A gripper lifts packs by vacuum from a flat chamber. This part closes the chamber's top.

From the middle of the chamber, x along its length, in mm:
- The rim below is a frame of 20 mm wide aluminium tubes, 1,120 × 920 outside. Between its long sides, spacers 20 wide stand every 85 along x, from x = 0. They are 780 long and end 50 short of the rim on either side, so that air passes. The part is welded to the rim, and on top to ribs at x, y = ±150, which carry it and 105 kg.
- Eight threaded M16 bosses, 34 outside, are welded on top and open into the chamber: (465, 285), (−465, −285), (−380, −385), (212, −330), (297, −195), (382, −215), (467, −190), (300, 35).
- A hose socket of 36 bore opens at (−212, −330).
- A standing pipe at (378, −85) must be closed at its foot.
- Up to 0.6 bar of vacuum, at every lift. Keep it light.
- 400 a year.

Vacuum pushes this sheet down onto the spacers, so it only has to span the 65 mm between them, and the 50 mm from their ends to the rim. At 3 mm thick the bending stress at the supports is 0.06 × 65² / (2 × 3²) = 14 MPa. That is low enough for a part that is loaded at every lift and welded at its edge.

The 1,100 N that the ribs carry is little, spread over their long welds. I take 5052-H32 because it welds well; the weld softens it, but 14 MPa is little even then. The sheet weighs about 8 kg.

It is cut by laser to the frame's outline, 1,120 × 920. The bosses get 18 mm holes, which clear their M16 threads and leave 8 mm of sheet under each ring. The hose socket gets its full 36. All the holes fall between spacers, so none is blocked. Under the standing pipe the sheet stays whole and serves as its floor.

CAD program (build123d, mm):

```python
"""Chamber deck."""

from build123d import *

CHAMBER = (1120, 920)
SKIN_T = 3
BEND_AT = (-212, -330)
RELIEF_AT = (465, 285)
SWITCH_AT = (-380, -385)
DIAL_AT = (212, -330)
FEED_SPOTS = [(297, -195), (382, -215), (467, -190), (300, 35)]  # where the riser's four tubes enter the chamber


def pair(half):
    return -half, half


def spread(at, spots):
    return [at * Pos(*spot) for spot in spots]


def polygon(corners, at=Location()):
    """A sketch through (x, y) or (x, y, radius) corners."""
    with BuildSketch() as sketch:
        Polygon(*[corner[:2] for corner in corners], align=None)
        for x, y, *radius in corners:
            if radius:
                fillet(sketch.vertices().sort_by_distance((x, y, 0))[0], radius[0])
    return at * sketch.sketch


def oblong(x0, x1, y0, y1, radius=0, at=Location()):
    return polygon([(x, y, radius) if radius else (x, y) for x, y in ((x0, y0), (x1, y0), (x1, y1), (x0, y1))], at)


def turn(outline, at=Location(), mode=Mode.ADD):
    """Revolves an outline of (radius, z) corners."""
    revolve(polygon(outline, at * Rot(90, 0, 0)), Axis.Z.located(at), mode=mode)


def drill(patterns):
    for holes in patterns:
        r, (core, deep) = holes.d / 2, holes.drilled
        outline = [(0, 0), (r, 0)]
        if holes.counterbore:
            outline = [(0, 0), (holes.counterbore[0] / 2, 0), (holes.counterbore[0] / 2, -holes.counterbore[1]), (r, -holes.counterbore[1])]
        if holes.countersink:
            outline = [(0, 0), (holes.countersink / 2, 0), (r, r - holes.countersink / 2)]
        outline.append((r, -holes.depth))
        if not holes.through and core < holes.d:
            outline += [(core / 2, -holes.depth), (core / 2, -deep)]
        outline.append((0, -holes.depth if holes.through else -deep - 0.3 * core))
        with BuildPart() as tool:
            turn(outline)
        add([at * tool.part.solid() for at in spread(holes.at, holes.spots)], mode=Mode.SUBTRACT)


SPIGOT_D = 36


def disc(d, x=0, y=0):
    with BuildSketch() as sketch:
        with Locations((x, y)):
            Circle(d / 2)
    return sketch.sketch


def discs(d, spots):
    return [disc(d, *spot) for spot in spots]


def panel(width, height, radius=0):
    return oblong(*pair(width / 2), *pair(height / 2), radius)


RELIEF_SPOTS = [RELIEF_AT, (-RELIEF_AT[0], -RELIEF_AT[1])]
SOCKET_SPOTS = [*RELIEF_SPOTS, SWITCH_AT, DIAL_AT, *FEED_SPOTS]
outline = panel(*CHAMBER)
thickness = SKIN_T
cutouts = [disc(SPIGOT_D, *BEND_AT)] + discs(18, SOCKET_SPOTS)
holes = ()

with BuildPart() as part:
    with BuildSketch():
        add(outline)
        if cutouts:
            add(list(cutouts), mode=Mode.SUBTRACT)
    extrude(amount=thickness)
    drill(holes)

result = part.part
```
